When a driver unplugs a charging cable, this signal contact has to part well before the power pins, so the station can switch off first. Power pins reach full diameter 6.4 mm behind the plug face and float 0.3 mm. Yours must reach its full 3 mm at least 4 mm further back, float included.

The datum is the step in the housing that stops the pin; the plug face is 31.5 mm ahead of it. The pin runs through a 3.15 mm hole. Behind the step lies a 4.5 mm bore, 6 mm deep, sealed by a 3 × 1 O-ring on the pin. A retaining tube with a 2.6 mm bore reaches from 6.3 to 18.5 mm behind the step. A 0.5 mm² stranded core joins inside it.

The signal is milliamps at 12 V. Plugging may press with 100 N. 20,000 a year, 5,000 matings.

Timing sets the length. The tip stands 20.5 mm ahead of the step, 11 mm behind the face. With a 1.2 mm nose radius, full diameter starts at 12.2 mm, which is 5.8 mm after the power pins, or 5.5 mm with the float against it.

Milliamps need no copper. C260 brass crimps well and costs less; it is turned from bar and silvered for the matings. At 100 N, the 3 mm section carries 100 / 7.07 = 14 MPa.

The collar is 4.35 mm across and 6 mm long, with 0.3 mm of end float before the tube. Its groove is 1.3 mm wide and 3 mm in diameter at the bottom, so the O-ring has 0.75 mm of room and a 25% squeeze.

The crimp barrel is 2.3 mm outside to enter the tube, with a 1.1 mm bore 5 mm deep and a 0.8 mm cross hole as a vent for plating.

CAD program (CadQuery, mm):

```python
"""Control pin."""

from math import radians, tan
import cadquery as cq

WALL = 2.5
FACE_Z = 8
WELL_L = 29
PIN_SETBACK = 4
CONTROL_LAG = 7
PILOT = dict(pin=3, groove=1.3, seat=4.5, play=0.15,
             barrel=2.3, barrel_l=8, bore=1.1, bore_l=5, vent=0.8)
PIN_COLLAR_L = 6
PIN_CHAMFER = 0.2
PIN_ROOT = 0.2
DRILL_POINT = 118
PIN_NOSE = 0.4  # the nose's radius as a share of the pin's diameter
STEP_Z = FACE_Z - WELL_L - WALL


def pin_length(lead=0):
    return FACE_Z - PIN_SETBACK + lead - STEP_Z


size = PILOT
lead = -CONTROL_LAG

r, collar, barrel, c = size["pin"] / 2, (size["seat"] - size["play"]) / 2, size["barrel"] / 2, PIN_CHAMFER
tip, end, land = pin_length(lead), -PIN_COLLAR_L - size["barrel_l"], (PIN_COLLAR_L - size["groove"]) / 2
bore, floor = size["bore"] / 2, end + size["bore_l"]
nose = PIN_NOSE * size["pin"]

pin = (
    cq.Workplane("XZ")
    .moveTo(0, tip)
    .lineTo(r - nose, tip)
    .tangentArcPoint((r, tip - nose), relative=False)
    .lineTo(r, PIN_ROOT)
    .tangentArcPoint((r + PIN_ROOT, 0), relative=False)
    .lineTo(collar - c, 0)
    .lineTo(collar, -c)
    .lineTo(collar, -land)
    .lineTo(r, -land)
    .lineTo(r, land - PIN_COLLAR_L)
    .lineTo(collar, land - PIN_COLLAR_L)
    .lineTo(collar, c - PIN_COLLAR_L)
    .lineTo(collar - c, -PIN_COLLAR_L)
    .lineTo(barrel + PIN_ROOT, -PIN_COLLAR_L)
    .tangentArcPoint((barrel, -PIN_COLLAR_L - PIN_ROOT), relative=False)
    .lineTo(barrel, end + c)
    .lineTo(barrel - c, end)
    .lineTo(bore + c, end)
    .lineTo(bore, end + c)
    .lineTo(bore, floor)
    .lineTo(0, floor + bore / tan(radians(DRILL_POINT / 2)))
    .close()
    .revolve(360, (0, 0, 0), (0, 1, 0))
)
vent = (
    cq.Workplane("XZ", origin=(0, 0, floor - size["vent"]))
    .circle(size["vent"] / 2)
    .extrude(size["barrel"])
)

result = pin.cut(vent)
```
